Structure of a 65 g toy quadcopter; 100,000 a year. Datum: rotor centre on the floor, z up.

- Four motors, 7 × 20 mm cans, bases at z 4.3, axes at (0, ±53) and (±45, 0). They go in from above. Two 0.7 mm leads run from each base to the flight board.
- Flight board: underside at z 26.5; screw holes at ±(8.6, −15), peg holes of 1.4 mm at ±(8.8, −7).
- Through the deck pass two lights on 4 mm spacers at ±(5.5, 20.2), the power button's 3.5 mm stem at (−4.4, 20.1), the battery's 5.9 × 4.5 mm socket at (7, 13.8), and each motor's plug, 3.7 × 3.1 × 1.4 mm, on its leads.
- Cover: four 1.4 × 5 mm screws at (±10.4, ±21.8), seats at z 30.4.
- Battery bay, 29 × 50 mm, below: the same screws at ±(10.4, 21.8), floor at z 9.5.
- Soft body: rests on the frame at z 20.5, round a 25.2 × 47.8 mm hatch.
- Battery: 20 × 26 × 8 mm, top at z 16.5, rear end at y 9.
- Soft feet go over the motor seats' lower ends.
- Motor caps hold the motors down. Each snaps from above over two lugs on its motor seat, 1.6 mm wide and 10.1 mm across, with their undersides at z 17.3.
- Load: 3 N upward under any one motor; indoor use and crashes.

One moulding keeps four motor axes parallel without adjustment. PA6 is tough enough for crashes and lets crush ribs yield without cracking.

Each arm is a channel 4.6 mm wide and 4.2 mm deep, open below. The leads lie in it between pinching ribs, and the mould's core pulls straight out. The deck is only 1 mm thick, so ribs up to 3 mm high stand on it in line with the arms' walls. The worst section is there: 3 N × 37 mm on about 8 mm³ gives 14 MPa, well below yield.

The holders are 8.8 mm across. Their bore clears the can, and four crush ribs stand 6.8 mm apart to grip it. A ledge stops the can at z 4.3. The arm's channel, at least 2.1 mm wide, runs on down the holder's inner side and lets the two leads out side by side.

Posts of 3.2 mm rise to the cover and hang down to the bay. A wall under the deck stops the battery 0.5 mm behind its rear end.

The part in FreeCAD (millimetres):

```python
"""Cross frame."""

import math
import FreeCAD as App
import Part
from FreeCAD import Vector

DRAFT = 1
WALL = 1  # of the aircraft's mouldings
CRUSH = 0.2
PLAY = 0.3
WING_ARM, LONG_ARM = 45, 53
ROTORS = [("nose", (0, -LONG_ARM), -90, -1, -4), ("left", (WING_ARM, 0), 0, 1, 67),
          ("tail", (0, LONG_ARM), 90, -1, -42), ("right", (-WING_ARM, 0), 180, 1, -57)]
FOAM_PLAY = 0.3  # round the plastic pieces
HATCH_W, HATCH_L = 25.2, 47.8  # the way through the foam
SMALL_SCREW = (1.4, 5)
PILOT = 0.8  # of the diameter
BOSS_D = 3.2
COVER_W, COVER_L, COVER_R = 29, 50, 2.5
POST_X, POST_Y = 10.4, 21.8
POSTS = [(sx * POST_X, sy * POST_Y) for sx in (1, -1) for sy in (1, -1)]
POST_TOP = 30.4
DECK_TOP, DECK_UNDER = 20.5, 19.5
RIM_TOP, RIB_TOP = 22.5, 23.5
ARM_W, ARM_DEEP, ARM_DROP = 4.6, 4.2, 3.2
ARM_KINK = (13, 9.5)  # from the motor's axis
ARM_WEB = (8, 7)  # the arm's walls run down beside the holder: their reach from its axis, and their foot
ARM_LOW, ARM_UNDER = DECK_TOP - ARM_DROP, DECK_TOP - ARM_DEEP
CHANNEL_W, GRIP_GAP, GRIPS = 2.1, 1.2, (7, 16, 25)  # pairs of ribs pinch the leads in the channel, so far from the motor's axis
RIB_X, RIB_W = (ARM_W + CHANNEL_W) / 4, (ARM_W - CHANNEL_W) / 2  # the ribs on the deck stand on the arms' walls
RIB_FULL, RIB_LOW = (6, 14), (9, 17)  # along the wing arms and the long arms: where the ribs begin and end their fall to the rim
WING_ROOT = [(0, 16.9), (10.2, 16.9), (13, ARM_UNDER)]  # lower edge of the wing arms' walls, which run through under the deck
LONG_ROOT = [(14, DECK_UNDER), (21, ARM_UNDER)]  # the long arms' walls run out under their ribs
LEAD_SLOT = 4.4  # in the deck between the ribs; a motor's plug passes it edgewise
HOLDER_D, HOLDER_SLOT_W, HOLDER_SLOT_TOP = 8.8, 1.6, 11
HOLDER_FOOT, LEDGE_D = 1.3, 5.8
HOLDER_END = HOLDER_D / 2 - (ARM_LOW - HOLDER_FOOT) * math.tan(math.radians(0.6))  # its radius there
LUG_W, LUG_REACH = 1.6, 5.05
MOTOR_D = 7
MOTOR_Z = 4.3
PIP_D = 1
PIP_H = 0.3
PIP_ARM = 16
BOARD_T = 0.8
BOARD_Z = 26.5
BOARD_TOP = BOARD_Z + BOARD_T
BOARD_SCREWS, BOARD_PEGS, BOARD_RESTS = [(8.6, -15), (-8.6, 15)], [(8.8, -7), (-8.8, 7)], [(8.8, 7), (-8.8, -7)]
PEG_D = 1.1
WING_LEADS, LONG_LEADS = dict(socket=6.6, side=0, low=8.5, high=9.3), dict(socket=16.4, side=-1.5, low=17, high=20.6)
PIGTAIL, PIGTAIL_WINDOW = (7, 14.2, 90), (5, 6.4)  # where the battery socket's leads are soldered in; the socket passes the deck there
POWER_PLUG = dict(w=5.9, t=4.5, h=6, head=2, pitch=2, pin=0.5, hole=0.8)  # JST PH 2.0, plus on pin 1
LIGHTS = [(-5.5, -20.2), (5.5, 20.2)]
LED_SPACER = (4, 13)
SWITCH_AT = (-4.4, 20.1)
SWITCH_STEM = 3.5
BAY_Z = 8.5
BAY_FLOOR = BAY_Z + WALL
BAY_SCREWS = [POSTS[0], POSTS[3]]
BATTERY_L = 26
BATTERY_Y = -4
BATTERY_ENDS = (BATTERY_Y - BATTERY_L / 2 - 0.5, BATTERY_Y + BATTERY_L / 2 + 0.5)
STOP_T, STOP_Z = 1.2, (15, 10)  # the battery bay has the front stop, up to z 15; the rear one hangs from this deck, down to z 10
COUPLING = (-5, 13.8, BAY_Z + POWER_PLUG["t"] / 2)  # the battery's plug and socket lie with all their leads behind the rear stop

ORIGIN, X, Z = Vector(0, 0, 0), Vector(1, 0, 0), Vector(0, 0, 1)


def lean(height, draft=DRAFT):
    return abs(height) * math.tan(math.radians(draft))


def both_sides(half):
    return [*half, *[(-p[0], *p[1:]) for p in reversed(half)]]


def outline(points):
    """A closed polygon."""
    return Part.makePolygon([*points, points[0]])


def upright(points, reach):
    """Extrudes a profile (x, z) from the plane y = 0 by reach to both sides."""
    face = Part.Face(outline([Vector(x, -reach, z) for x, z in points]))
    return face.extrude(Vector(0, 2 * reach, 0))


def turned(points, at=(0, 0)):
    """Revolves a profile (radius, z) about the upright through at."""
    x, y = at
    face = Part.Face(outline([Vector(x + r, y, z) for r, z in points]))
    return face.revolve(Vector(x, y, 0), Z, 360)


def circles(d, places, z0, z1, draft=DRAFT):
    """Round solids from height z0 to z1, up or down. They narrow on their way by the draft; a negative draft widens them."""
    r, height, way = d / 2, abs(z1 - z0), Vector(0, 0, 1 if z1 > z0 else -1)
    if not draft:
        return [Part.makeCylinder(r, height, Vector(x, y, z0), way) for x, y in places]
    return [Part.makeCone(r, r - lean(height, draft), height, Vector(x, y, z0), way) for x, y in places]


def rounded(w, l, r, z):
    """A rectangle with round corners, about the z axis."""
    arcs = [Part.makeCircle(r, Vector(sx * (w / 2 - r), sy * (l / 2 - r), z), Z, start, start + 90)
            for sx, sy, start in ((1, 1, 0), (-1, 1, 90), (-1, -1, 180), (1, -1, 270))]
    edges = []
    for arc, following in zip(arcs, arcs[1:] + arcs[:1]):
        edges += [arc, Part.makeLine(arc.Vertexes[-1].Point, following.Vertexes[0].Point)]
    return Part.Wire(edges)


def oblongs(w, l, r, places, z0, z1, draft=DRAFT):
    """Rectangular solids with corner radius r from height z0 to z1, with draft as for circles."""
    inset = lean(z1 - z0, draft)
    (low, w0, l0, r0), (high, w1, l1, r1) = sorted([(z0, w, l, r), (z1, w - 2 * inset, l - 2 * inset, r - inset)])
    if not r:
        solid = Part.makeWedge(-w0 / 2, low, -l0 / 2, -l1 / 2, -w1 / 2, w0 / 2, high, l0 / 2, l1 / 2, w1 / 2)
        solid.rotate(ORIGIN, X, 90)
    elif draft:
        solid = Part.makeLoft([rounded(w0, l0, r0, low), rounded(w1, l1, r1, high)], True, True)
    else:
        solid = Part.Face(rounded(w, l, r, low)).extrude(Vector(0, 0, high - low))
    return [solid.translated(Vector(x, y, 0)) for x, y in places]


def pilots(screw, places, mouth, way):
    """Pilot holes with a lead-in, for thread-forming screws that enter at height mouth, upward (way 1) or downward (-1)."""
    d, length = screw
    r = round(PILOT * d, 1) / 2
    return [turned([(0, mouth), (r + 0.2, mouth), (r, mouth + way * 0.3), (r - lean(length), mouth + way * length),
                    (0, mouth + way * length)], place) for place in places]


def peg(d, place, z0, z1):
    """An upright locating peg with a lead-in."""
    return turned([(0, z0), (d / 2, z0), (d / 2, z1 - 0.4), (d / 2 - 0.3, z1), (0, z1)], place)


def leads_of(place):
    return WING_LEADS if place[0] else LONG_LEADS


def arm(reach, root):
    """An arm along +x with its slotted motor holder: a channel, open below, that steps down toward the motor."""
    def top(sunk):
        return [(reach - ARM_KINK[0] - 0.4 * sunk, DECK_TOP - sunk), (reach - ARM_KINK[1] - 0.4 * sunk, ARM_LOW - sunk), (reach, ARM_LOW - sunk)]
    r, seat, tip, (web, web_foot) = HOLDER_D / 2, MOTOR_D / 2 + 0.05, (MOTOR_D - CRUSH) / 2, ARM_WEB
    axis = (reach, 0)

    channel = upright([(0, DECK_UNDER), *top(DECK_TOP - DECK_UNDER), (reach, 0), (0, 0)], ARM_W)
    channel = channel.common(oblongs(4 * reach, CHANNEL_W, 0, [(0, 0)], DECK_TOP, 0, -0.6)[0])
    grips = [(reach - x, side * (GRIP_GAP + 1.2) / 2) for x in GRIPS for side in (1, -1)]
    channel = channel.cut(circles(1.2, grips, DECK_TOP, 0, 0.6))

    under = [*root, *top(ARM_DEEP)[:2], (reach - web - 0.4, ARM_LOW - ARM_DEEP), (reach - web, web_foot), (reach, web_foot)]
    beam = upright([(root[0][0], DECK_TOP), *top(0), *under[::-1]], ARM_W)
    beam = beam.common(oblongs(4 * reach, ARM_W, 0, [(0, 0)], DECK_TOP, 0, 0.6)[0])
    holder = turned([(0, HOLDER_FOOT), (HOLDER_END - 0.3, HOLDER_FOOT), (HOLDER_END, HOLDER_FOOT + 0.3), (r, ARM_LOW),
                     (r - lean(ARM_DROP, 0.6), DECK_TOP), (0, DECK_TOP)], axis)
    lugs = upright(both_sides([(LUG_REACH, ARM_LOW), (LUG_REACH, ARM_LOW + 0.5), (r - 0.3, DECK_TOP - 0.3)]), LUG_W / 2)
    lugs = lugs.rotated(ORIGIN, Z, 90).translated(Vector(reach, 0, 0))
    beam = beam.fuse(holder).fuse(lugs)
    beam = beam.cut(circles(LEDGE_D, [axis], MOTOR_Z, HOLDER_FOOT, -0.6))
    beam = beam.cut(circles(2 * seat, [axis], MOTOR_Z, DECK_TOP, -0.6))

    # crush ribs grip the can along straight crests; their flanks and the bore have draft
    crush_rib = Part.makeLoft([outline([Vector(u, v, z) for u, v in both_sides([(crest, tip), (crest + 0.35, seat + 0.3)])])
                               for z, crest in ((MOTOR_Z, 0.22), (DECK_TOP - 0.3, 0.04))], True, True)
    beam = beam.fuse([crush_rib.rotated(ORIGIN, Z, turn).translated(Vector(reach, 0, 0)) for turn in range(45, 360, 90)])
    beam = beam.cut(turned([(0, DECK_TOP - 1.5), (tip - 0.05, DECK_TOP - 1.5), (seat + 0.2, DECK_TOP), (0, DECK_TOP)], axis))
    for w, l, place in ((HOLDER_SLOT_W, 2 * HOLDER_D, axis), (HOLDER_D, HOLDER_SLOT_W, (reach + r, 0))):
        beam = beam.cut(oblongs(w, l, 0, [place], HOLDER_SLOT_TOP, 0, -0.6))
    return beam.cut(channel)


def make_frame():
    rim = (HATCH_W - FOAM_PLAY, HATCH_L - FOAM_PLAY)
    centre = [(0, 0)]
    ribs = []  # from rim to rim, in line with the arms' walls
    for turn, span, full, low in zip((0, 90), rim, RIB_FULL, RIB_LOW):
        crest = upright(both_sides([(span, DECK_TOP), (span, RIM_TOP), (low, RIM_TOP), (full, RIB_TOP)]), ARM_W)
        for rib in oblongs(span - 0.6, RIB_W, 0, [(0, RIB_X), (0, -RIB_X)], DECK_TOP, RIB_TOP, 0.6):
            ribs.append(rib.common(crest).rotated(ORIGIN, Z, turn))

    deck = oblongs(COVER_W, COVER_L, COVER_R, centre, DECK_TOP, DECK_UNDER)[0]
    wall = oblongs(*rim, 2, centre, DECK_TOP, RIM_TOP, 2)[0]
    wall = wall.cut(oblongs(rim[0] - 2.6, rim[1] - 2.6, 0.7, centre, DECK_TOP, RIM_TOP, -2))
    frame = deck.fuse(wall).fuse(ribs)

    arms = {reach: arm(reach, root) for reach, root in ((WING_ARM, WING_ROOT), (LONG_ARM, LONG_ROOT))}
    for _, place, bearing, sense, _ in ROTORS:
        reach = math.hypot(*place)
        frame = frame.fuse(arms[round(reach)].rotated(ORIGIN, Z, bearing))
        slot = oblongs(LEAD_SLOT, CHANNEL_W - 0.1, 0.9, [(leads_of(place)["low"] - LEAD_SLOT / 2, 0)], DECK_UNDER, DECK_TOP, 0)[0]
        frame = frame.cut(slot.rotated(ORIGIN, Z, bearing))
        if sense > 0:
            pip = circles(PIP_D, [(reach - PIP_ARM, 0)], DECK_TOP, DECK_TOP + PIP_H, 20)[0]
            frame = frame.fuse(pip.rotated(ORIGIN, Z, bearing))

    # The deck guides the lights and the switch's stem toward their holes in the bay
    frame = frame.cut([*oblongs(*PIGTAIL_WINDOW, 0.8, [(PIGTAIL[0], COUPLING[1])], DECK_UNDER, DECK_TOP, 0),
                       *circles(LED_SPACER[0] + PLAY, LIGHTS, DECK_UNDER, DECK_TOP, 0),
                       *circles(SWITCH_STEM + PLAY, [SWITCH_AT], DECK_UNDER, DECK_TOP, 0)])

    # Posts for the cover and the bay; bosses, rests and pegs for the board
    frame = frame.fuse([*circles(BOSS_D, POSTS, POST_TOP, DECK_TOP, -DRAFT),
                        *circles(BOSS_D, BAY_SCREWS, BAY_FLOOR, DECK_UNDER, -DRAFT),
                        *circles(BOSS_D, BOARD_SCREWS, BOARD_Z, DECK_TOP, -DRAFT),
                        *circles(2.2, BOARD_PEGS + BOARD_RESTS, BOARD_Z, DECK_TOP, -DRAFT)])
    frame = frame.fuse([peg(PEG_D, place, BOARD_Z, BOARD_TOP + 0.6) for place in BOARD_PEGS])
    frame = frame.cut([*pilots(SMALL_SCREW, POSTS, POST_TOP, -1),
                       *pilots(SMALL_SCREW, BAY_SCREWS, BAY_FLOOR, 1),
                       *pilots(SMALL_SCREW, BOARD_SCREWS, BOARD_Z, -1)])

    # The battery's rear stop, which also keeps the leads off the pouch
    frame = frame.fuse(oblongs(10, STOP_T, 0, [(0, BATTERY_ENDS[1] + STOP_T / 2)], DECK_UNDER, STOP_Z[1], 0.6))
    return frame.removeSplitter()


result = make_frame()
Part.show(result)
```
